A child steers left or right with this button on a handheld game and must feel which way it points without looking. A 3.4 mm rubber plunger pushes up on its underside (z=0, on the button's axis) and lets it travel 0.9 mm down; at rest it is stopped by the underside of the case at z=0.9, and the case's outer surface is at about z=2.4. The rubber sheet round the plunger lies 1.9 mm below z=0, and the next button's axis is 18 mm away. It must not turn, must stay proud when pressed, and takes a 10 N thumb, also off centre; 400,000 are needed a year, four to a game.

A five-sided outline answers two needs at once: the point can be felt, and a matching hole in the case stops it turning. It is 8.8 mm wide and about 12 mm long, with 0.7 mm corners.

The button is 4.5 mm high. It stands about 2.1 mm proud at rest and 1.2 mm when pressed. A flange 1 mm wide and 0.9 mm thick catches under the case as the upper stop. Being that thin, it leaves the full 1.9 mm to the rubber sheet, so a button pressed at its rim can tilt before the flange lands.

At 400,000 a year it is injection moulded in ABS in a mould with many cavities, parted at the flange. It is cored from below to 1.1 mm walls, which keeps the cooling time short. A cross of ribs runs down through the core to z=0, and there the plunger bears. The sides have 1° of draft.

CAD program (FreeCAD, mm):

```python
"""Arrow button."""

from math import cos, radians, tan

import FreeCAD as App
import Part
from FreeCAD import Vector

DRAFT = 1
ROOT_R = 0.3
FIRE_D = 10.8
ARROW_TOP = 13.4
ARROW_W, ARROW_BACK, ARROW_TIP, ARROW_ANGLE = 8.8, 5.2, 7, 40  # back and tip from the button's axis
CAP_R, CAP_EDGE = 0.7, 0.3
SEAT_Z = 8.9
CAP_WALL = 1.1
CORE_R = 0.5
FLANGE, FLANGE_T = 1, 0.9  # the flange is 1.9 clear of the rubber sheet, so that the button can tilt when pressed at its rim


def arrow(grow=0):
    """Corners of an arrow button, grown all round."""
    half, back, tip = ARROW_W / 2 + grow, ARROW_BACK + grow, ARROW_TIP + grow / cos(radians(ARROW_ANGLE))
    side = tip - half * tan(radians(ARROW_ANGLE))
    return [(-half, -back), (half, -back), (half, side), (0, tip), (-half, side)]


def arrow_wire(grow, z=0):
    """Outline of an arrow button at height z, with rounded corners."""
    r = max(CAP_R + grow, CORE_R)
    centres = [Vector(x, y, z) for x, y in arrow(grow - r)]
    # from each side's corner centres out to the side itself
    out = [
        (b - a).cross(Vector(0, 0, 1)).normalize() * r
        for a, b in zip(centres, centres[1:] + centres[:1])
    ]
    edges = []
    for i, centre in enumerate(centres):
        start, end = centre + out[i - 1], centre + out[i]
        middle = centre + (out[i - 1] + out[i]).normalize() * r
        edges.append(Part.LineSegment(centres[i - 1] + out[i - 1], start).toShape())
        edges.append(Part.Arc(start, middle, end).toShape())
    return Part.Wire(edges)


def drafted(grow, z0, z1):
    """A cap's outline, grown all round at z0, rising to z1 with draft."""
    sections = [arrow_wire(grow - (z - z0) * tan(radians(DRAFT)), z) for z in (z0, z1)]
    return Part.makeLoft(sections, True, True)


def round_top(solid, radius):
    """Fillet all edges of the top face."""
    top_face = max(solid.Faces, key=lambda f: f.CenterOfMass.z)
    return solid.makeFillet(radius, top_face.Edges)


top = ARROW_TOP

height = top - SEAT_Z
rib_top = CAP_WALL / 2
rib_foot = rib_top - height * tan(radians(DRAFT / 2))
rib = Part.Face(
    Part.makePolygon(
        [
            Vector(-rib_foot, -FIRE_D, 0),
            Vector(rib_foot, -FIRE_D, 0),
            Vector(rib_top, -FIRE_D, height),
            Vector(-rib_top, -FIRE_D, height),
            Vector(-rib_foot, -FIRE_D, 0),
        ]
    )
).extrude(Vector(0, 2 * FIRE_D, 0))
core = round_top(drafted(-CAP_WALL, 0, height - CAP_WALL), ROOT_R)
core = core.cut(rib).cut(rib.rotated(Vector(0, 0, 0), Vector(0, 0, 1), 90))
flange = Part.Face(arrow_wire(FLANGE)).extrude(Vector(0, 0, FLANGE_T))
cap = round_top(drafted(0, FLANGE_T, height), CAP_EDGE)
cap = cap.fuse(flange).cut(core).removeSplitter()

result = cap
Part.show(result)
```
